We need the housing that holds one stator of a vacuum robot, 300 a year. Heights count from its foot face, angles from +x.

- Flange below: spigot 128 mm, 6.5 high, with an O-ring round it. On it a boss of 116 rises to 9. On a 177 circle, M3 threads at -33, 12, 57, 147, 192 and 237°, and 3 mm dowels standing 5 proud at -78 and 102°.
- Stator: 128 across, from 15 to 37, lowered from above. Its coils hang down to 10, within 117.2 across. Six M2.5 screws on 123, from 35°, reach 8 below it. It gives off 8 W and reacts 6 N m.
- A magnet rotor already stands at 15 to 37 and pulls the stator sideways.
- Carrier above: face at 49, lip of 156 bore reaching 4 down, to be centred within 0.1. Its O-ring presses on the face between 131 and 137. Six M4 screws on 147, from 40°, enter 9.5.

The inside is evacuated, with room air outside. The foot lies in an opening for a 184 pilot.

The stator must slide past strong magnets without being pulled over, so I make the bore its guide. It is 128 mm from the ledge at 15 up to the top at 49. The magnets end at 37, so the stator is guided for 12 mm before it reaches them.

The ledge narrows to 118.5 mm and is 8 mm high, all of it thread for the six M2.5 screws. It also takes the heat, which is one reason for 6061-T6. The wall is 14 mm thick. Air pressure needs far less, but the top face must hold both the O-ring's land and the M4 threads outside it.

The outside is 155.93 mm, 0.07 under the carrier's lip. The foot is 184 mm across and 9 thick, with clearance holes and two reamed holes for the dowels. A 1 mm chamfer leads the bore over the spigot's O-ring. I turn it from tube in two chuckings and drill from both ends.

CAD program (build123d, mm):

```python
"""Reach housing. Its foot is screwed to the flange. Its bore guides the stator from 12 before the magnets down to the ledge that it is screwed to."""

import math
from collections import namedtuple
from build123d import *

Screws = namedtuple("Screws", "standard d length places thread_depth vented", defaults=[0, False])
RUNNING_GAP = 0.5
EDGE = 0.5
LEAD_IN = 1  # chamfer that an O-ring passes
CAP_SCREW = "ISO4762"
PITCH = {2: 0.4, 2.5: 0.45, 3: 0.5, 4: 0.7, 5: 0.8}
CLEARANCE = {2: 2.4, 2.5: 2.9, 3: 3.4, 4: 4.5, 5: 5.5}
DOWEL_D, DOWEL_L, DOWEL_SINK = 3, 10, 5
REAM_STOCK, REAM_RUN = 0.2, 0.6  # a reamed hole is drilled this much smaller and deeper
FLANGE_T = 17
FOOT_D, BOSS_H, FOOT_T = 184, 7, 9
FOOT_CIRCLE, FOOT_DOWEL_ANGLE, FOOT_STEP = 177, -78, 45  # eight stations: two dowels, six screws
CAN_BOSS_H = 9
HOUSING_D = 156
BAND_FIT = 0.07  # play of this housing in the carrier's lip, taken off its diameter
ROOM_H = 40  # height of each stator's room
LOWER_TIE_CIRCLE = 147
LOWER_TIE_ANGLE = 40
FOOT_Z = FLANGE_T + BOSS_H
REACH_Z = FOOT_Z + CAN_BOSS_H
MIDDLE_Z = REACH_Z + ROOM_H
CAP_ANGLE = -5
STATOR_D = 128
STACK_Z = 6
STATOR_SEAT_D, STATOR_SEAT_H, STATOR_CIRCLE = 118.5, 8, 123  # six screws of 800 N hold 44 N m by friction alone, hot or cold
REACH_STACK_Z = REACH_Z + STACK_Z


def polar(r, angle):
    return r * math.cos(math.radians(angle)), r * math.sin(math.radians(angle))


def circle(d, count, first=0):
    return [polar(d / 2, first + 360 * k / count) for k in range(count)]


FOOT_STATIONS = [polar(FOOT_CIRCLE / 2, FOOT_DOWEL_ANGLE + angle) for angle in range(0, 360, FOOT_STEP) if angle % 180]
FOOT_SCREWS = Screws(CAP_SCREW, 3, 16, FOOT_STATIONS, thread_depth=8)
LOWER_TIE_SCREWS = Screws(CAP_SCREW, 4, 45, circle(LOWER_TIE_CIRCLE, count=6, first=LOWER_TIE_ANGLE), thread_depth=11)
STATOR_SCREWS = Screws(CAP_SCREW, 2.5, 30, circle(STATOR_CIRCLE, count=6, first=CAP_ANGLE + 40), thread_depth=9)
FOOT_DOWELS = circle(FOOT_CIRCLE, 2, FOOT_DOWEL_ANGLE)
DOWNWARD = (Align.CENTER, Align.CENTER, Align.MAX)
FLIP = Rot(180, 0, 0)


def level(z):
    """A face that looks up."""
    return Pos(0, 0, z)


def underside(z):
    """A face that looks down."""
    return Pos(0, 0, z) * FLIP


def on(face, points):
    return [Pos(point) * face for point in points]


def half_section(*corners):
    """The half section of a turned piece from its corners (diameter, z) or (diameter, z, chamfer)."""
    spots = [Vector(c[0] / 2, c[1]) for c in corners]
    points = []
    for k, (corner, spot) in enumerate(zip(corners, spots)):
        neighbours = spots[k - 1], spots[(k + 1) % len(spots)]
        points += [spot + (n - spot).normalized() * corner[2] for n in neighbours] if len(corner) == 3 else [spot]
    with BuildSketch(Plane.XZ) as section:
        Polygon(*points, align=None)
    return section.sketch


def drilled(face, points, d, depth):
    with Locations(*on(face, points)):
        Cylinder(d / 2, depth, align=DOWNWARD, mode=Mode.SUBTRACT)


def tapped(face, screws):
    """Blind threads, with the tap drill three pitches deeper."""
    drilled(face, screws.places, screws.d, screws.thread_depth)
    drilled(face, screws.places, screws.d - PITCH[screws.d], screws.thread_depth + 3 * PITCH[screws.d])


def tapped_through(face, screws, depth):
    drilled(face, screws.places, screws.d, depth)


def cleared(face, screws, depth):
    drilled(face, screws.places, CLEARANCE[screws.d], depth)


def reamed(face, points, d, depth):
    drilled(face, points, d, depth)
    drilled(face, points, round(d) - REAM_STOCK, depth + REAM_RUN)


height, seat, outside = MIDDLE_Z - FOOT_Z, REACH_STACK_Z - FOOT_Z, HOUSING_D - BAND_FIT
with BuildPart() as housing:
    revolve(half_section(
        (STATOR_D, 0, LEAD_IN), (FOOT_D, 0, EDGE), (FOOT_D, FOOT_T, EDGE), (outside, FOOT_T), (outside, height, EDGE),
        (STATOR_D, height, EDGE), (STATOR_D, seat), (STATOR_SEAT_D, seat), (STATOR_SEAT_D, seat - STATOR_SEAT_H),
        (STATOR_D, seat - STATOR_SEAT_H)), Axis.Z)
    cleared(level(FOOT_T), FOOT_SCREWS, FOOT_T)
    reamed(underside(0), FOOT_DOWELS, DOWEL_D, DOWEL_L - DOWEL_SINK + RUNNING_GAP)
    tapped_through(level(seat), STATOR_SCREWS, STATOR_SEAT_H)
    tapped(level(height), LOWER_TIE_SCREWS)

result = housing.part
```
